The chain case of an underwater cutter needs its upper edge closed against sludge.

- Datum: the cutter's axis, u aft and w up, in mm. The drive wall's edge runs from (70, 152) to (6, 440), on to (-156, 440) and down to (-149, 333). The two top corners are rounded by 76 and 78.
- Steel bands 3.4 mm thick continue the case at both ends: in line at (-149, 333), and level toward aft from (70, 152), where the wall's edge has a sharp hollow corner. Their outer faces are flush with the wall's edge, and their ends are cut square.
- A flat cover closes the case 106 mm outside the wall.
- The chain sweeps a radius of 64 about (-70, 361); that centre can move up by 10 for tensioning.
- At a jam the chain pulls 7.5 kN, 53 mm outside the wall, and tries to bend it. The closed case should stiffen the wall.
- 60 a year.

A single band of S235 follows the wall's edge round both top corners. It is laser cut as a strip about 503 mm long and 106 mm wide, then rolled, so no seam lies on a rounded corner.

The outer face is flush with the wall's edge. At 2.28 mm thick, the band leaves about 3 mm over the chain when the motor stands at the top of its slot.

The band is welded to the wall along one side and butt welded to the front band. At (70, 152) it meets the aft band in the hollow corner: the two touch only along their outer edges, and a weld from inside, before the cover goes on, fills the V of 77° between their ends. This closes the bands to one ring, 106 mm deep, which stiffens the wall where the offset chain pull bends it. With an open joint, that ring could not carry force past the gap.

The other edge stays plain for the cover. The band has no holes through which sludge could enter.

CAD program (OpenSCAD, mm):

```openscad
/* Case crown. */

$fn = 360;

T2 = 2.28;
T8 = 7.94;
HOOD_X = 466;
DRIVE_WALL_X = -350;
WALL_T = T8;
SKIN_T = T2;
HOOD_TOP = 152;
TOWER = [[-137, 143], [-156, 440, 78], [6, 440, 76], [70, HOOD_TOP]];  // x, y, outside radius
TOWER_SEAM = TOWER[0] + 0.64 * (xy(TOWER[1]) - TOWER[0]);
CASE_W = HOOD_X - SKIN_T + DRIVE_WALL_X - WALL_T;

function xy(p) = [p.x, p.y];
function direction(a, b) = (xy(b) - xy(a)) / norm(xy(b) - xy(a));
function left(v) = [-v.y, v.x];

// Arc around the left turn at b, moved inwards by gap.
function bend(a, b, c, gap) =
    let (
        one = direction(a, b),
        two = direction(b, c),
        centre = xy(b) + (left(one) + left(two)) / (1 + one * two) * b[2],
        start = atan2(-one.x, one.y),
        sweep = acos(one * two),
        steps = ceil($fn * sweep / 360)
    )
    [for (i = [0:steps])
        let (angle = start + sweep * i / steps)
        centre + (b[2] - gap) * [cos(angle), sin(angle)]];

// The line a, b, c, d with rounded corners, moved to its left by gap.
function side(a, b, c, d, gap) = concat(
    [xy(a) + gap * left(direction(a, b))],
    bend(a, b, c, gap),
    bend(b, c, d, gap),
    [xy(d) + gap * left(direction(c, d))]
);

// Section of a bent plate: the outer face runs through the points, the metal lies to its left.
module strip(points, t) {
    near = side(points[0], points[1], points[2], points[3], 0);
    far = side(points[0], points[1], points[2], points[3], t);
    polygon(concat(near, [for (i = [len(far) - 1:-1:0]) far[i]]));
}

module band() {
    linear_extrude(height = CASE_W)
        strip([TOWER[3], TOWER[2], TOWER[1], TOWER_SEAM], SKIN_T);
}

band();
```
